- Closes a service opening in a round steel column, through which a circuit board is changed.
- Datum: the opening's middle, on the column's surface. The column is 130 mm in diameter.
- The opening is 106 mm along the column and 68 mm across, with 12 mm corner radii.
- The column has two M5 threads on the centreline, 62 mm above and below the middle.
- Welded ribs stand 43 mm to each side, and a flange lies 82 mm above the middle.
- It keeps out dust, splashes and fingers, and carries nothing but a stray knock.
- It comes off a few times in the robot's life.
- Wanted: 40 a year.

The cover has to follow a 65 mm radius, or its long edges would gape. Rolled sheet needs a set-up for 40 pieces a year. A nylon print has the curve for nothing and needs no paint against rust.

It is a 3 mm shell with its inner face on the column's radius. At 142 x 76 mm it laps the opening by 18 mm at the ends, where the screws are, and by 4 mm at the sides. More width isn't free: the ribs stand at 43 mm and the cover's edge is at 38, which leaves 5 mm for their welds. The upper end stops 11 mm short of the flange.

Two M5 screws on the centreline hold it. The shell's curve stiffens it between them, so the long sides need no screws. The corners repeat the opening's 12 mm radius.

The model, in CadQuery:

```python
"""Hatch cover. z = 0 on the column's face."""

import cadquery as cq

COLUMN_D = 130
M5_CLEAR = 5.5

HATCH_SIZE = (106, 68, 12)
HATCH_T = 3
HATCH_SCREW = 62

long, wide, corner = HATCH_SIZE

outline = (
    cq.Workplane("XY")
    .box(2 * HATCH_SCREW + 18, wide + 8, 40)
    .edges("|Z")
    .fillet(corner)
)

holes = (
    cq.Workplane("XY", origin=(0, 0, HATCH_T))
    .pushPoints([(-HATCH_SCREW, 0), (HATCH_SCREW, 0)])
    .circle(M5_CLEAR / 2)
    .extrude(-(HATCH_T + 1))
)

cover = (
    cq.Workplane("YZ", origin=(0, 0, -COLUMN_D / 2))
    .circle(COLUMN_D / 2 + HATCH_T)
    .circle(COLUMN_D / 2)
    .extrude(long, both=True)
    .intersect(outline)
    .cut(holes)
)

result = cover
```
